The toe of a hopping robot lands on a soft pad that wears and has to be exchanged. This part carries the pad, which is bonded to its underside.

Positions are from the ankle axis, y forward, x from the foot's middle.

- Above it: the flat underside of a 5 mm thick bracket, 54 mm wide, from y = 57 to 92. Holes of 3.4 mm at x = ±17, y = 70 and 79.
- M3 × 8 screws come down through these holes; nothing may stand out below and press into the pad.
- Landing load: 500 N, spread by the pad.
- For the experiments, the point where the ground pushes should stay near y = 79.
- Two are fitted to the robot, and two a year are needed.

With the pad bonded to a plate of its own, a worn pad comes off with four screws and the new one is bonded at the bench.

The plate is 3 mm thick. An M3 × 8 screw passes 5 mm of bracket and, at its nominal length, ends flush with the underside, six turns deep. But such a screw may be 0.29 mm longer, and then it stands out and presses into the pad. So a 0.5 mm washer goes under each head: even the longest screw then ends 0.2 mm inside the plate, and about five turns hold.

In outline it is 54 × 26 mm with 2 mm corners, from y = 66 to 92. That is shorter than the bracket on purpose: the ground can then push no further than 13 mm from y = 79.

It is laser-cut from 7075-T6 with four 2 mm pilot holes, as the model shows them, which are drilled out to 2.5 mm and tapped M3 by hand; for two a year a drill jig would not pay. The bracket backs it over its whole area, so it hardly bends.

The part in CadQuery (millimetres):

```python
"""Toe plate."""

import cadquery as cq

ANKLE_HEIGHT = 67
PAD_PLATE_T = 3  # an M3 x 8 screw with a 0.5 mm washer under its head ends inside it
PAD_T = 4
TOE = (27, 92, 26)
TOE_SCREWS = [(x, y) for x in (-17, 17) for y in (70, 79)]
PILOT_D = 2  # as the laser cuts it; drilled out to 2.5 and tapped M3 by hand

SOLE_Z = PAD_T + PAD_PLATE_T - ANKLE_HEIGHT
z = SOLE_Z - PAD_PLATE_T

half, end, length = TOE
result = (
    cq.Workplane("XY", origin=(0, 0, z))
    .center(0, end - length / 2)
    .rect(2 * half, length)
    .extrude(PAD_PLATE_T)
    .edges("|Z")
    .fillet(2)
    .faces(">Z")
    .workplane(origin=(0, 0, 0))
    .pushPoints(TOE_SCREWS)
    .hole(PILOT_D)
)
```
